Behind a cold aluminium block there is a Peltier module that must stay dry. Condensate and spills must not pass through the deck either. This gasket must do both; 300 a year. Positions are (x,z) in mm from the block's centre.

- Deck: 5 thick, with a window of 130 x 48, corner radius 4.
- Behind: a flat heat sink, level with the deck's rear face, up to 60 °C.
- In front: the block's flat foot, 126 x 44, near 4 °C. It is held 4 from the sink by the module.
- Module: 40 x 40, central.
- Block screws: M3 at (±28,±16.5), from block to sink.
- Leads: they leave through 6 mm holes in the sink at (±42,5.5), the left for the module, the right for a temperature probe in the block.

Heat should not leak from sink to block round the module.

The gap to fill lies between a hot face and a cold one, so the filler should seal and insulate at once. Closed-cell foam does both, and as a flat sheet it can be laser-cut with no tool.

The gasket fills the deck's window, 130 x 48. It should seal against the window's edge as well as between the two faces. Foam cut to the window's own size would miss the first: it does not press on the edge, and behind it the sink meets the deck metal to metal. Above and below the module only 2 mm of foam lies under the block's foot, so the edge counts most there. So the gasket is cut 1 mm larger all round, 132 x 50 with 5 mm corners. It is 6 thick and the module holds the faces 4 apart, which squeezes it by a third.

A 40 x 40 opening fits round the module. A slot 6 wide and 90 long crosses it and ends at the two lead holes, so the wires are not trapped under the foam. But if those holes stayed open, the slot would also let air from behind the sink reach the block's back. Air at 20 °C and 50% humidity gives off water below about 9 °C, and the block is near 4 °C, so the module would not stay dry. Both holes are therefore filled round the wires with neutral-cure silicone sealant, from behind, once the block is screwed down. The screws get 6 mm holes, wide enough not to drag the foam as they turn. At least 5.5 mm of foam is left between them and the edge.

CAD program (CadQuery, mm):

```python
"""Cooler gasket. The origin is the block's centre, on the sink's face; x and y here are the brief's x and z, and z points to the front."""

import cadquery as cq

COOLER_SIZE = (126, 44)
FIN_PITCH = 11
GASKET_T = 6
COOLER_WINDOW = (COOLER_SIZE[0] + 4, COOLER_SIZE[1] + 4, 4)
EDGE_SQUEEZE = 1  # the foam is cut larger than the window by this all round, so that it presses on the edge
SIDES = (-1, 1)

BLOCK_HOLES = [(i * 28, j * 1.5 * FIN_PITCH) for i in SIDES for j in SIDES]
SINK_PORTS = [(i * 42, FIN_PITCH / 2) for i in SIDES]  # for the leads of Peltier module and thermistor; filled round them with silicone sealant

width, height = (size + 2 * EDGE_SQUEEZE for size in COOLER_WINDOW[:2])
radius = COOLER_WINDOW[2] + EDGE_SQUEEZE

gasket = (
    cq.Workplane("XY")
    .box(width, height, GASKET_T, centered=(True, True, False))
    .edges("|Z")
    .fillet(radius)
)
window = cq.Workplane("XY").rect(40, 40).extrude(GASKET_T)
slot = (
    cq.Workplane("XY")
    .center(0, SINK_PORTS[1][1])
    .slot2D(2 * SINK_PORTS[1][0] + 6, 6)
    .extrude(GASKET_T)
)
holes = cq.Workplane("XY").pushPoints(BLOCK_HOLES).circle(6 / 2).extrude(GASKET_T)

result = gasket.cut(window).cut(slot).cut(holes)
```
